- Shows how far a sinking rod's tip still is above the glass beneath it, 0 to 70 mm upwards in 1 mm steps, readable on either side of a moving pointer.
- Datum: the zero line and the vertical centre line.
- Mounts on two flat lugs, 33 mm wide, spanning −25 to −13 mm and +76 to +98 mm. M3 pan-head screws at ±13 mm, heights −21 and +94.
- A 7 mm round spacer passes through the plate and travels from −1 to +72 mm. The plate must also keep it from swinging more than about 0.5 mm sideways.
- The pointer's back runs 2.5 mm in front of the lug faces; its tips reach 7.2 mm from the centre line.
- Wet cement, wiped daily. 2,000 a year, no dies.

Stainless steel sheet, grade 304 and 1.5 mm thick, leaves 1 mm of air behind the pointer. One laser program cuts the outline, slot and holes and engraves the lines, so line and hole positions agree.

Black anodised aluminium would save filling the lines, but the alkali in wet cement eats the black film and the bare lines within hours, well before the daily wipe. The steel withstands it, and so does the black epoxy paint that fills the lines. The paint is rubbed in and the face wiped clean before it sets.

The plate is 33 × 123 mm, matching the lugs. The slot is 8 mm wide, giving the spacer 0.5 mm each side, and 83 mm long, leaving 2 mm spare below its travel and 1 mm above. The screw holes are 3.4 mm.

Both rows of lines start 4.8 mm from the centre. Single millimetres are 2.8 mm long, so they end just beyond the pointer's tip; fives are 3.7 mm and tens 4.7 mm. Lines are 0.3 mm wide and 0.3 mm deep. No figures are cut, so the user counts by the tens. The square cut edges need deburring by hand.

The model, in CadQuery:

```python
"""Scale plate, 304 stainless steel. Lies flat about its middle, face up."""

import cadquery as cq

HEAD_BOTTOM = 162
PLATE_W, PLATE_H, PLATE_T, PLATE_R = 33, 123, 1.5, 0.5
SCREW_DX, SCREW_DZ = 26, 115
SCREW_HOLE = 3.4
ZERO_Z, SCALE_L = 187, 70
SLOT_W, SLOT_L = 8, 83
TICK_X, TICK_W, TICK_DEPTH = 4.8, 0.3, 0.3  # filled with black epoxy paint
TICK_LS = (4.7, 2.8, 2.8, 2.8, 2.8, 3.7, 2.8, 2.8, 2.8, 2.8)  # ten millimetres of the scale
PLATE_Z = HEAD_BOTTOM + PLATE_H / 2

zero = ZERO_Z - PLATE_Z
plate = (
    cq.Workplane("XY")
    .box(PLATE_W, PLATE_H, PLATE_T, centered=(True, True, False))
    .edges("|Z")
    .fillet(PLATE_R)
    .faces(">Z")
    .workplane(origin=(0, 0, PLATE_T))
    .moveTo(0, zero + SCALE_L / 2)
    .slot2D(SLOT_L, SLOT_W, 90)
    .cutThruAll()
    .faces(">Z")
    .workplane(origin=(0, 0, PLATE_T))
    .rarray(SCREW_DX, SCREW_DZ, 2, 2)
    .hole(SCREW_HOLE)
)

ticks = cq.Workplane("XY", origin=(0, 0, PLATE_T))
for mm in range(SCALE_L + 1):
    length = TICK_LS[mm % 10]
    x = TICK_X + length / 2
    ticks = ticks.pushPoints([(-x, zero + mm), (x, zero + mm)]).rect(length, TICK_W)
ticks = ticks.extrude(-TICK_DEPTH)

result = plate.cut(ticks)
```
